- Root fitting of a drone's removable arm: it joins the arm's tube to a socket on the hub.
- Datum: the socket's mouth; z outward along the arm.
- Socket: bore 33 H7, 71.5 deep, with holes for two latch buttons level across the arm at z = -10. Its key slot is 3.2 wide and 13 deep, 30° to the right of straight down as seen from the hub.
- To be held inside: a spring plunger 12 × 30 that carries both buttons; a 3 × 6 key pin; a connector with a 26.9 body and a 31 × 1.5 flange that seats at z = -68. A set screw from below enters the connector at z = -57.
- Tube: 30 outside, 28 inside, starting at z = 4, with a locating hole underneath at z = 54.
- Load: 54 N of lift, 369 mm outside the mouth.
- Rain must not reach the connector. Plugged in by hand in the field.
- 600 a year.

Everything here is concentric except a few cross holes, so the sleeve is turned from 6061 bar and then drilled.

The spigot is 68 long and 32.95 in diameter, a close sliding fit in the 33 bore. Its first 8 mm taper from 31, so that it finds the mouth. A 36 mm shoulder stops it at z = 0. The 27 bore takes the connector and leaves a 3 mm wall.

An O-ring of 1.5 mm cord sits in a groove with a 30.6 floor at z = -20. The 1.2 mm left to the bore squeezes it by a fifth. This is also the weakest section: even the full moment at the mouth, 54 N × 0.369 m = 20 N m, would give only 18 MPa there.

The plunger presses into an 11.98 cross hole and the key into one of 2.97, on the slot's side. The tube is bonded 55 mm deep in a 30.2 bore. The collar grows to 40 there, to give the M3 locating screw more thread.

The model, in CadQuery:

```python
"""Arm sleeve CW."""

import cadquery as cq

PLUG_D, PLUG_L, PLUG_BORE, PLUG_PLAY = 33, 68, 27, 0.05
KEY_D = 3
KEY_PRESS = 0.03
KEY_AT = 10
KEY_TURN = 30  # key and slot lie to one side on the anticlockwise arms and to the other on the clockwise ones, so neither fits the other's socket
LATCH_AT, LATCH, LATCH_PRESS = 10, (12, 30), 0.02  # a double-ended spring plunger lies across the spigot
NOSE_TAPER = (1, 8)
ORING_AT, ORING_GROOVE = 20, (2, 30.6)
SLEEVE_D, SLEEVE_L, COLLAR_D, COLLAR_L = 36, 59, 40, 10
TUBE_D = 30
TUBE_SEAT = 4
BOND_D = TUBE_D + 0.2
SLEEVE_OUTSIDE = [(PLUG_D / 2 - NOSE_TAPER[0], -PLUG_L), ((PLUG_D - PLUG_PLAY) / 2, NOSE_TAPER[1] - PLUG_L), ((PLUG_D - PLUG_PLAY) / 2, 0), (SLEEVE_D / 2, 0),
                  (SLEEVE_D / 2, SLEEVE_L - COLLAR_L - 2), (COLLAR_D / 2, SLEEVE_L - COLLAR_L), (COLLAR_D / 2, SLEEVE_L - 1), (COLLAR_D / 2 - 1, SLEEVE_L)]
SLEEVE_INSIDE = [(BOND_D / 2 + 0.6, SLEEVE_L), (BOND_D / 2, SLEEVE_L - 0.6), (BOND_D / 2, TUBE_SEAT), (PLUG_BORE / 2, TUBE_SEAT), (PLUG_BORE / 2, -PLUG_L)]
SLEEVE_BOLT = SLEEVE_L - COLLAR_L / 2
CLOCK_AT = 11


def section(points):
    """Half section of a round piece: radius and height."""
    return cq.Workplane("XZ").polyline(points).close()


def groove(at, width, floor_d):
    return section([(floor_d / 2, at - width / 2), (PLUG_D, at - width / 2), (PLUG_D, at + width / 2), (floor_d / 2, at + width / 2)])


latch = cq.Workplane("XZ", origin=(0, 0, -LATCH_AT)).circle((LATCH[0] - LATCH_PRESS) / 2).extrude(PLUG_D, both=True)
key = (
    cq.Workplane("YZ", origin=(0, 0, -KEY_AT))
    .circle((KEY_D - KEY_PRESS) / 2)
    .extrude(PLUG_D)
    .rotate((0, 0, 0), (0, 0, 1), -KEY_TURN)
)
# these screws' tips pin the connector and the tube
screws = cq.Workplane("YZ").pushPoints([(0, CLOCK_AT - PLUG_L), (0, SLEEVE_BOLT)]).circle(1.5).extrude(COLLAR_D)

result = (
    section(SLEEVE_OUTSIDE + SLEEVE_INSIDE)
    .revolve(360, (0, 0, 0), (0, 1, 0))
    .cut(groove(-ORING_AT, *ORING_GROOVE).revolve(360, (0, 0, 0), (0, 1, 0)))
    .cut(latch)
    .cut(key)
    .cut(screws)
)
```
